This driven conductor of a vacuum switch carries 1,200 A and 2,000 N, slides 10 mm outward to open, and must be stopped at 12 mm. From its outer end, contacts closed, it meets an M12 rod tightened to 40 Nm, a 26 mm clamp up to 42 mm, and a guide from 53.5 to 91.5 mm with a 26.15 mm bore and two opposed keys, 4.92 mm wide and reaching in to 10.9 mm from the axis. Beyond come a bellows of 35 mm bore with its cuff at 124 to 126.5 mm, a hood of 26 mm bore seated at 126.5 mm, a 2 mm disc of 22 mm bore at 130.8 mm, and a contact with a 22 × 3 mm socket; fitters have ordinary spanners, contacts may wear 3 mm, and 5,000 are needed yearly.

Oxygen-free copper carries the current and brazes in vacuum. The stem is turned from bar, then milled on two opposite sides.

It is 26 mm round up to 103.5 mm, where a 32 mm shoulder begins. That shoulder reaches the guide after 12 mm and still clears the bellows by 1.5 mm all round. A 3 mm cone leads up to the 34.9 mm land for the cuff. The 25.9 and 21.9 mm steps seat the hood, disc and contact.

Two grooves, 5 mm wide and 2.5 mm deep, take the keys over the whole stroke. Flats 22 mm across, from 42 to 52 mm, let the fitter hold the stem, so his torque stays off the bellows. A fine ring at 50.5 mm disappears into the guide after 3 mm of wear.

The M12 thread is 30 mm deep, since brazed copper is soft. Round it 394 mm² remains, or 3.0 A/mm².

The model, in FreeCAD:

```python
"""Moving stem."""

import FreeCAD as App
import Part
from FreeCAD import Vector

BRAZE_GAP = 0.1  # on the diameter, off the shaft
EDGE = 0.5  # broken edges
CERAMIC_H = 75
FLANGE_T = 1.2
RIM_T = 1.6
CUP_H = 9.4
MOVING_PLATE_T = 7
WASHER_T = 0.1
MOVING_D, MOVING_OUT = 26, 56
NECK_D, SPIGOT_D, STOP_D = 26, 22, 32
MOVING_THREAD, MOVING_PITCH = 12, 1.75  # ISO 261 M12 for the drive rod
THREAD_DEPTH, DRILL_DEPTH = 30, 36
GROOVE_W, GROOVE_DEPTH = 5, 2.5  # one on each side, for the guide's keys
FLATS, FLAT_Z, FLAT_H = 22, 42, 10  # an ISO 691 spanner holds the stem while the rod is tightened
MARK_W, MARK_DEPTH = 0.6, 0.2  # a ring that vanishes into the guide when the contacts are worn out
STROKE = 12
EROSION = 3
CONTACT_T = 10
SOCKET_DEPTH = 3
BACKING_T = 2
BELLOWS_BORE = 35
BELLOWS_H = 66
CUFF_H = 2.5  # the wide cuff is brazed in the plate's socket, the narrow one on the stem's land
LAND_D = BELLOWS_BORE - BRAZE_GAP
LEAD_IN = 3  # cone under the land
GUIDE_H = 38
GUIDE_FLANGE_T = 2.5
SEAL_Z = MOVING_OUT + RIM_T + CUP_H
CERAMIC_Z = SEAL_Z + WASHER_T
MIDDLE_Z = CERAMIC_Z + CERAMIC_H + WASHER_T + FLANGE_T / 2
BELLOWS_Z = MOVING_OUT + MOVING_PLATE_T - CUFF_H
HOOD_Z = BELLOWS_Z + BELLOWS_H
LAND_Z = HOOD_Z - CUFF_H
GUIDE_Z = MOVING_OUT - GUIDE_FLANGE_T
MARK_Z = GUIDE_Z - EROSION
STOP_Z = GUIDE_Z + GUIDE_H + STROKE
BACKING_Z = MIDDLE_Z - CONTACT_T - BACKING_T
SPIGOT_H = BACKING_T + SOCKET_DEPTH
MOVING_STEPS = [(MOVING_D, STOP_Z), (STOP_D, LAND_Z), (LAND_D, HOOD_Z),
                (NECK_D - BRAZE_GAP, BACKING_Z), (SPIGOT_D - BRAZE_GAP, BACKING_Z + SPIGOT_H)]


def stem(steps, thread, pitch):
    """A stepped copper rod, tapped at its outer end."""
    cylinders = []
    start = 0
    for diameter, end in steps:
        cylinders.append(Part.makeCylinder(diameter / 2, end - start, Vector(0, 0, start)))
        start = end
    rod = cylinders[0].multiFuse(cylinders[1:]).removeSplitter().Solids[0]

    # both ends and the lower rim of the second step
    rims = [(0, steps[0][0] / 2), (steps[0][1], steps[1][0] / 2), (steps[-1][1], steps[-1][0] / 2)]
    edges = [e for e in rod.Edges if isinstance(e.Curve, Part.Circle)
             and any(abs(e.Curve.Center.z - z) < 1e-4 and abs(e.Curve.Radius - r) < 1e-4 for z, r in rims)]
    rod = rod.makeChamfer(EDGE, edges)

    rod = rod.cut(Part.makeCylinder(thread / 2, THREAD_DEPTH))
    rod = rod.cut(Part.makeCone(thread / 2 + EDGE, thread / 2, EDGE))
    return rod.cut(Part.makeCylinder((thread - pitch) / 2, DRILL_DEPTH))


rod = stem(MOVING_STEPS, MOVING_THREAD, MOVING_PITCH)
lead_in = Part.makeCone(STOP_D / 2, LAND_D / 2, LEAD_IN, Vector(0, 0, LAND_Z - LEAD_IN))
rod = rod.fuse(lead_in).removeSplitter()

mark = Part.makeCylinder(STOP_D / 2, MARK_W, Vector(0, 0, MARK_Z))
mark = mark.cut(Part.makeCylinder(MOVING_D / 2 - MARK_DEPTH, MARK_W, Vector(0, 0, MARK_Z)))
rod = rod.cut(mark)

# groove with a round upper end, open at the bottom
x = MOVING_D / 2 - GROOVE_DEPTH
y = GROOVE_W / 2
top = STOP_Z + EDGE
p1, p2 = Vector(x, -y, -EDGE), Vector(x, y, -EDGE)
p3, p4 = Vector(x, y, top), Vector(x, -y, top)
outline = Part.Wire([
    Part.makeLine(p1, p2),
    Part.makeLine(p2, p3),
    Part.Arc(p3, Vector(x, 0, top + y), p4).toShape(),
    Part.makeLine(p4, p1),
])
groove = Part.Face(outline).extrude(Vector(STOP_D / 2, 0, 0))
flat = Part.makeBox(STOP_D / 2, MOVING_D, FLAT_H, Vector(FLATS / 2, -MOVING_D / 2, FLAT_Z))
for angle in (0, 180):
    for tool in (groove, flat):
        rod = rod.cut(tool.rotated(Vector(0, 0, 0), Vector(0, 0, 1), angle))

result = rod.removeSplitter()
Part.show(result)
```
